- Closes the notch through which a lead is laid into a measuring head, and grips the lead's bush. Two per head: 300 a year.
- Datum: lead axis at the outer face of the rear wall; x inwards, z up.
- The notch is 20 mm wide, open upwards from z 0, in a wall 8 mm thick. Its floor has a half bore of 8 mm.
- The bush has an 8 mm neck through the wall and 10 mm collars on both faces.
- M2.5 threads in the notch floor at x 4, y ±6.5; screws 8 mm long should enter 3.5 mm.
- A foam gasket crosses at z 9. The lid lies from z 10 to 12, with its edge at x 1.3; the housing's 1 mm rim must continue across the notch.
- The lead may be pulled with 100 N, half of it on this part, and twisted.
- Wiped with isopropanol.

This piece completes the housing wall, so it is stainless too: 303, which mills and drills easily, passivated. Top, sides and screw holes come first, then the sole with its half bore.

It is 19.8 mm wide, 0.1 mm free on each side, and 8 mm deep like the wall. The sole is cut 0.1 mm above the lead axis. The clamp therefore bears on the bush alone and the screws really grip it; soft sealant fills the gaps.

The top at 9 mm carries the gasket. A 1 mm lip rises to 12 mm and continues the rim outside the lid.

The screw heads sit 4.5 mm up in 5 mm counterbores, which gives 3.5 mm of thread. Half the pull, 50 N, presses on about 14 mm² of collar face, or 3.5 MPa. The counterbores leave only 0.9 mm to the side faces.

The model, in OpenSCAD:

```openscad
// Entry clamp. Closes a rear entry, carries rim and gasket across it and grips the bush.

$fn = 96;

CLEAR = 2.9;  // M2.5
CBORE = 5;
EDGE = 0.3;
BASE_Z = 4.5;  // underside of the head; names in _Z count from the head's own zero, not from the lead axis
BEAM_Z = BASE_Z + 21;
HEIGHT = 33;
RIM = 1;
LID_T = 2;
TOP_Z = BASE_Z + HEIGHT;
LEDGE_Z = TOP_Z - LID_T;
REAR_WALL = 8;
GASKET_Z = LEDGE_Z - 1;
ENTRY_D = 8;
CLAMP_W = 19.8;
CLAMP_H = GASKET_Z - BEAM_Z;
CLAMP_SEAT = 4.5;
CLAMP_GAP = 0.1;  // the clamp bears on the bush alone
CLAMP_SCREWS = [[REAR_WALL / 2, -6.5], [REAR_WALL / 2, 6.5]];

eps = 0.01;

module body() {
    rim_h = TOP_Z - BEAM_Z;
    rotate([90, 0, 0])
        linear_extrude(CLAMP_W, center = true)
            polygon([
                [0, CLAMP_GAP],
                [REAR_WALL, CLAMP_GAP],
                [REAR_WALL, CLAMP_H],
                [RIM, CLAMP_H],
                [RIM, rim_h],
                [EDGE, rim_h],
                [0, rim_h - EDGE]
            ]);
}

module screw_hole() {
    translate([0, 0, -eps])
        cylinder(d = CLEAR, h = CLAMP_H);
    translate([0, 0, CLAMP_SEAT])
        cylinder(d = CBORE, h = CLAMP_H - CLAMP_SEAT + eps);
}

difference() {
    body();
    translate([-eps, 0, 0])
        rotate([0, 90, 0])
            cylinder(d = ENTRY_D, h = REAR_WALL + 2 * eps);
    for (p = CLAMP_SCREWS)
        translate(p)
            screw_hole();
}
```
